- The handle along the upper edge of a cupboard door, used many times a day.
- Datum: the door's upper edge and its back face.
- Door: 388 mm wide, 15 thick, wooden.
- Behind: the shut door's back stands 3 mm in front of the cabinet's edges. Between its sides, 360 mm apart, the cabinet is open behind the door's upper edge.
- Above: a pull-out shelf passes 36 mm over the door's edge, and may be out while the door is used.
- Each end is closed by a cap 3 mm thick, which must finish flush with the door's side.
- Load: 30 N in use; allow 100 N for a hard tug by four fingers, about 80 mm wide.
- Wet and greasy hands; nothing sharp.
- 3,000 a year.

A constant section along the whole door suits an extrusion: 6063 aluminium, sawn 382 mm long to leave 3 mm for each cap, drilled and anodised.

The section is a channel, 21 mm deep and 30 high, lying on the door's edge. That leaves 6 mm under the passing shelf. Fingers enter a 20 mm slot in its front and hook behind lips 5 mm high. A 100 N tug on the upper lip, about 27 mm up, bends the 1.5 mm back wall most: 100 x 27 / (80 x 1.5² / 6) = 90 N/mm², about half of what the alloy bears.

A leg reaches 20 mm down behind the door and takes three screws, 11 mm below the edge. A pull forward presses the leg against the wood, and the channel's floor bears on the door's edge against tipping. The leg fills 1.5 of the 3 mm gap. The screws' heads, 2.9 mm high, reach 1.4 mm past the cabinet's edges, into the opening between its sides. The front corners have a 2.5 mm radius, and the lips' tips 0.5.

The caps end flush with the door's back. Behind them the sawn ends of the leg and of the channel's back wall stay bare, 3 mm from the door's sides, where a hand may grip the open door. Left as sawn they would be sharp, so their edges are rounded by 0.5 mm before anodising. At the top the rounding runs 4 mm forward, past the caps' rounded back corners. Only the leg's edges against the wood and the ends under the caps stay square, so that the caps close without a groove.

CAD program (CadQuery, mm):

```python
"""Pull."""

import cadquery as cq

pan_clear = 4
front_w = 388
pull_d, pull_h, pull_wall, pull_lip, pull_r, cap_t = 21, 30, 1.5, 5, 2.5, 3
pull_l = front_w - 2 * cap_t
pull_leg = 20
pull_screw_z = 11
pull_screw_x = (-128, 0, 128)


def pull_section(length):
    """A lipped channel with a leg that reaches down behind the door; its back lies on y = 0."""
    middle = cq.Workplane("XY", origin=(0, -pull_d / 2, pull_h / 2))
    cavity = middle.box(length, pull_d - 2 * pull_wall, pull_h - 2 * pull_wall).edges("|X").fillet(pull_r - pull_wall)
    mouth = cq.Workplane("XY", origin=(0, -pull_d, pull_h / 2)).box(length, 2 * pull_r, pull_h - 2 * pull_lip)
    leg = cq.Workplane("XY", origin=(0, -pull_wall / 2, -pull_leg / 2)).box(length, pull_wall, pull_leg)
    section = (
        middle.box(length, pull_d, pull_h)
        .edges("|X and <Y")
        .fillet(pull_r)
        .cut(cavity)
        .cut(mouth)
        .union(leg)
    )

    def is_lip_tip(edge):
        return round(edge.Center().z, 2) in (pull_lip, pull_h - pull_lip)

    section = section.edges("|X").filter(is_lip_tip).fillet(0.5)

    # The caps and their rounded back corners leave the ends of this zone bare; further forward the ends stay square
    bare_zone = cq.Workplane("XY").box(2 * length, 2 * (pull_wall + pull_r), 4 * pull_h)
    back = section.intersect(bare_zone).edges(">Y or <Z or (>Z and |Y)").fillet(0.5)
    return back.union(section.cut(bare_zone))


screw_holes = (
    cq.Workplane("XZ")
    .pushPoints([(x, -pull_screw_z) for x in pull_screw_x])
    .circle(pan_clear / 2)
    .extrude(pull_wall)
)
pull = pull_section(pull_l).cut(screw_holes)

result = pull
```
